The rear plate of a toy excavator's bucket takes the turning force from two ears and hands it to the bucket's sides. Measured from its mouth edge and centre line: the sides are 2.5 mm thick with inner faces 17 mm off centre, and have slots 5.9 x 2.7 mm centred at 7 mm and 2.2 mm holes at 16 mm. The ears, 2.5 mm thick, stand behind the plate 11.25 mm off centre, each with a tab 5.5 mm long at 5.5 mm and a pilot at 12 mm for a screw from inside the bucket. A sloping shell panel begins 21.5 mm from the mouth. All screws are 2 x 8 mm tapping screws with heads 3.8 mm across. The ears deliver up to 0.32 N m, which pulls each ear's screw with about 17 N. Dry lentils, sometimes damp; 20,000 a year.

Eight fixings crowd onto a plate of 21.5 x 34 mm, so their spacing is the main concern. It is cut by laser from 2.5 mm plywood, which places every slot and hole in one setting.

The ears' tabs enter slots 5.4 mm long and their screws pass through 2.2 mm holes. The plate is clamped between screw head and ear, so the 17 N presses the head onto wood and doesn't load a thread in the plate.

On each side a 6 mm tab locates the bucket's side, and a slit 1.5 mm wide and 6 mm deep takes its screw. The slit reaches in just past the line of the ear's screw, but lies 4 mm higher. That leaves 2.1 mm of wood between slit and hole, and 1.3 mm between slit and screw head.

The part in CadQuery (millimetres):

```python
"""Bucket back."""

import cadquery as cq

T = 2.5                     # basswood plywood
FIT = 0.1                   # a slot is this much shorter than its tab; tabs locate, screws hold
SLOT_PLAY = 0.2             # and this much wider than the sheet, whose thickness varies by 8%
LEAD_IN = 0.4               # on the corners of every tab
SHORT_TAB = 5.5
SMALL_HOLE, SMALL_PILOT, SLIT_L = 2.2, 1.5, 6
BOOM_GAP = 20
BUCKET_GAP = 34
BACK_H = 21.5
BUCKET_TAB, BACK_TAB_Y, BACK_SCREW_Y = 6, 7, 16
EAR_TAB_Y = 5.5
EAR_SCREW_Y = 12
BOTH = (-1, 1)

x, y = BUCKET_TAB / 2, T / 2
tab = (
    cq.Workplane("XY", origin=(BACK_TAB_Y, (BUCKET_GAP + T) / 2, 0))
    .polyline([(-x, -y), (x, -y), (x, y - LEAD_IN), (x - LEAD_IN, y), (LEAD_IN - x, y), (-x, y - LEAD_IN)])
    .close()
    .extrude(T)
)

back = (
    cq.Workplane("XY")
    .box(BACK_H, BUCKET_GAP, T, centered=(False, True, False))
    .union(tab)
    .union(tab.mirror("XZ"))
    .faces(">Z")
    .workplane(origin=(0, 0, 0))
    # A tapping screw bites into the two faces of each slit.
    .pushPoints([(BACK_SCREW_Y, s * (BUCKET_GAP - SLIT_L) / 2) for s in BOTH])
    .rect(SMALL_PILOT, SLIT_L)
    .cutThruAll()
    .pushPoints([(EAR_TAB_Y, s * (BOOM_GAP + T) / 2) for s in BOTH])
    .rect(SHORT_TAB - FIT, T + SLOT_PLAY)
    .cutThruAll()
    .pushPoints([(EAR_SCREW_Y, s * (BOOM_GAP + T) / 2) for s in BOTH])
    .hole(SMALL_HOLE)
)

result = back
```
